- Links two strap adjusters at one side of a body harness, and ties both to the waist belt.
- Datum: the lower adjuster's bar. The upper adjuster's bar is 104 mm above and 38 forward.
- Both bars are 3.2 by 4.2 mm and take 20 mm webbing.
- The waist belt's outer face lies against the strap for about 20 mm above the datum, and is sewn to it.
- From 45 mm above the datum the strap leans forward by 33 degrees.
- Pull: 240 N at most, one shoulder's half of 475 N.
- Length is set at the adjusters' other bars.
- Outdoor use, washed. 1,000 a year.

Since the adjusters' other bars do the setting, this strap can have a fixed length and a sewn eye at each end. Nothing on it can slip.

Polyester webbing, 20 by 1 mm, fills the adjusters. 240 N is 12 MPa in it, about a tenth of what such webbing breaks at. It comes off the roll with finished edges, so making the strap is one cut with a hot knife, two folds and the seams.

Each eye is 5 mm across inside and lies close round its bar. It takes 55 mm of webbing, 30 of it a flat tail for the seam. Between the eyes 113 mm remain, which follow the line up the waist belt and then forward. The cut length is about 222 mm. The forward lean needs no shaping, as the webbing bends there by itself.

The model, in build123d:

```python
"""Hip strap."""

import math
from build123d import *

NARROW = 20
WEB_T = 1
EYE_R = 2.5
EYE_TAIL = 30
ADJUSTER_BAR = 13  # from its middle
PLATE_T = 2
PAD_T = 5
SHOULDER_Y = 128
STRAP_R = 20
FRONT_KNEE_Z = 858
ADJUSTER_Z = 725
HIP_KNEE_Z = 657
HIP_ADJUSTER_Z = 599


def sin(degrees):
    return math.sin(math.radians(degrees))


def cos(degrees):
    return math.cos(math.radians(degrees))


def tan(degrees):
    return math.tan(math.radians(degrees))


def allowance(angle, radius, thick):
    return math.radians(abs(angle)) * (radius + thick / 2)


def folded(flat, thick, *chains):
    """The pattern as it hangs, with its middle layer on z = 0 at the origin."""
    parts = []

    def keep(shape, line, x, way):
        with BuildSketch() as cut:
            add(shape)
            with Locations(line * Pos(x, 0)):
                Rectangle(3000, 3000, align=(Align.MIN if way > 0 else Align.MAX, Align.CENTER), mode=Mode.INTERSECT)
        return cut.sketch

    def layer(shape, place):
        return [place * Solid.extrude(Pos(0, 0, -thick / 2) * f, (0, 0, thick)) for f in shape.faces()]

    middle = flat
    for chain in chains:
        rest, place = None, Location()
        for x, y, heading, angle, radius in chain:
            line, long = Location((x, y, 0), (0, 0, heading)), allowance(angle, radius, thick)
            if rest is None:
                rest, middle = keep(middle, line, 0, 1), keep(middle, line, 0, -1)
            else:
                parts += layer(keep(rest, line, 0, -1), place)
            centre = math.copysign(radius + thick / 2, angle)
            swing = lambda f: place * line * Pos(0, 0, centre) * Rot(0, -angle * f, 0) * Pos(0, 0, -centre)
            steps, zone = max(6, round(abs(angle) / 12)), line.inverse() * rest
            spans = [(zone & Edge.make_line((s, -1500, 0), (s, 1500, 0))).edges()[0].bounding_box() for s in (long * min(max(k / steps, 1e-7), 1) for k in range(steps + 1))]
            ends = [(b.min.Y, b.max.Y) for b in spans]
            cuts = [Wire.make_polygon([(0, a, -thick / 2), (0, b, -thick / 2), (0, b, thick / 2), (0, a, thick / 2)]) for a, b in ends]
            if all(math.dist(e, ends[0]) < 1e-4 for e in ends):
                parts.append(place * line * Solid.revolve(Face(cuts[0]), abs(angle), Axis((0, 0, centre), (0, -math.copysign(1, angle), 0))))
            else:
                parts.append(Solid.make_loft([swing(k / steps) * cut for k, cut in enumerate(cuts)]))
            rest, place = keep(rest, line, long, 1), swing(1) * Pos(-long, 0, 0) * line.inverse()
        parts += layer(rest, place)
    with BuildPart() as piece:
        add(layer(middle, Location())[0].fuse(*parts, tol=1e-3) if parts else layer(middle, Location()))
    return piece.part


def eye(x, y, heading, tail=EYE_TAIL, radius=EYE_R):
    """The folds of an eye that starts at x, y, and the length of webbing that it takes."""
    close, ease, thick = 20, 3, WEB_T
    ramp = ((radius + thick / 2) * (1 + cos(close)) - (ease + thick / 2) * (1 - cos(close)) - thick - 0.1) / sin(close)
    far = allowance(180 + close, radius, thick) + ramp
    folds = [(x, y, heading, 180 + close, radius), (x + far * cos(heading), y + far * sin(heading), heading, -close, ease)]
    return folds, far + allowance(close, ease, thick) + tail


def strip(start, end, wide):
    """Straight webbing between two points."""
    with BuildSketch() as flat:
        with Locations(((start[0] + end[0]) / 2, (start[1] + end[1]) / 2)):
            Rectangle(math.dist(start, end), wide, rotation=math.degrees(math.atan2(end[1] - start[1], end[0] - start[0])))
    return flat.sketch


FRONT_STRAP_Y, HIP_STRAP_Y = SHOULDER_Y + PAD_T / 2 + 1.5 * WEB_T, PLATE_T - WEB_T / 2
STRAP_LEAN = math.degrees(math.atan2(FRONT_STRAP_Y - HIP_STRAP_Y, FRONT_KNEE_Z - HIP_KNEE_Z))


def to_adjuster(upright, drop):
    """For a strap that runs upright, and then leans over a drop to the adjuster: where its fold and its eye start."""
    knee = (STRAP_R + WEB_T / 2) * tan(STRAP_LEAN / 2)
    return upright - knee, upright - 2 * knee + allowance(STRAP_LEAN, STRAP_R, WEB_T) + drop / cos(STRAP_LEAN) - ADJUSTER_BAR


def hip_strap_pattern():
    """X down over the waist belt to the eye at the origin, Z toward the back."""
    start, reach = to_adjuster(HIP_KNEE_Z - HIP_ADJUSTER_Z - ADJUSTER_BAR, ADJUSTER_Z - HIP_KNEE_Z)
    (lower, more), (upper, _) = eye(0, 0, 0), eye(-reach, 0, 180)
    return strip((-reach - more, 0), (more, 0), NARROW), WEB_T, lower, [(-start, 0, 180, -STRAP_LEAN, STRAP_R), *upper]


result = folded(*hip_strap_pattern())
```
